Two of these side members, with two cross tubes and a brace, make the fork that lifts a robot's trowel head.

Datum: axis of the upper cross tube; the fork is drawn level.
- Upper tube: 40 across, at the datum. Lower tube: 40 across, 260 behind and 235 below.
- Round brace: 20 across, 230 behind, level with the datum.
- An inclinometer is held on the outer face by M5 screws 66 and 98 behind, on the level line.
- The cross tubes are 274 long; the outer face of each side member is level with their ends.
- The crawler's tracks pass beneath, their top 186 below the datum.
- Motion: 7 degrees down to 28.5 up.
- Worst load, fully raised: the lower tube pushes this member forward with 1.07 kN.

The fork must be light, since it hangs behind the machine. Slurry splashes. 200 a year.

Three round members fix three points. The arm runs level from the upper tube to the brace, then drops to the lower tube. The level run gives the inclinometer its seat and keeps the arm well above the tracks.

The corner at the brace bends hardest. Fully raised, the lower tube lies 192 below it, so the moment is about 205 Nm. A section of 20 x 50 less the 20.3 brace hole has 7,780 mm³: 26 MPa. That leaves room for the strength 6061-T6 loses at the welds, at a third of steel's weight.

The ends widen to 64 across, which leaves 11.8 of metal round the 40.3 tube holes. The inner corner has a radius of 30.

The profile is laser cut from 20 mm plate. The M5 holes go through and are tapped after welding, so one piece serves both sides.

The part in CadQuery (millimetres):

```python
"""Lift arm."""

from math import atan2, cos, pi, sin, tan
import cadquery as cq

SIDES = (-1, 1)  # rear, front
PIVOT_X = -550
PIVOT_Z = 445
HEAD_PIVOT = (-810, 210)  # the arms are cranked down inside the hood, so the head moves out as it rises and the pan clears the tracks
LINK = (HEAD_PIVOT[0] - PIVOT_X, HEAD_PIVOT[1] - PIVOT_Z)
ARM_T = 20
ARM_H = 50
FORK_TUBE = 40
BRACE_X = -780
BRACE_D = 20
TILT_X, TILT_SCREW = -632, 16


def make_lift_arm():
    knee, half = (BRACE_X - PIVOT_X, 0), ARM_H / 2
    lean = atan2(knee[0] - LINK[0], -LINK[1])
    corner = half * tan((pi / 2 - lean) / 2)
    side = (half * cos(lean), -half * sin(lean))
    outer, inner = (knee[0] - corner, half), (knee[0] + corner, -half)
    profile = [
        (0, half),
        outer,
        (LINK[0] - side[0], LINK[1] - side[1]),
        (LINK[0] + side[0], LINK[1] + side[1]),
        inner,
        (0, -half),
    ]
    tilt_screws = [(TILT_X - PIVOT_X + e * TILT_SCREW, 0) for e in SIDES]

    return (
        cq.Workplane("XZ")
        .polyline(profile)
        .close()
        .extrude(ARM_T / 2, both=True)
        .edges(cq.selectors.NearestToPointSelector((outer[0], 0, outer[1])))
        .fillet(half)
        .edges(cq.selectors.NearestToPointSelector((inner[0], 0, inner[1])))
        .fillet(30)
        .pushPoints([(0, 0), LINK])
        .circle(FORK_TUBE / 2 + 12)
        .extrude(ARM_T / 2, both=True)
        .pushPoints([(0, 0), LINK])
        .circle((FORK_TUBE + 0.3) / 2)
        .extrude(ARM_T, both=True, combine="cut")
        .pushPoints([knee])
        .circle((BRACE_D + 0.3) / 2)
        .extrude(ARM_T, both=True, combine="cut")
        .pushPoints(tilt_screws)
        .circle(5 / 2)
        .extrude(ARM_T, both=True, combine="cut")
    )


result = make_lift_arm()
```
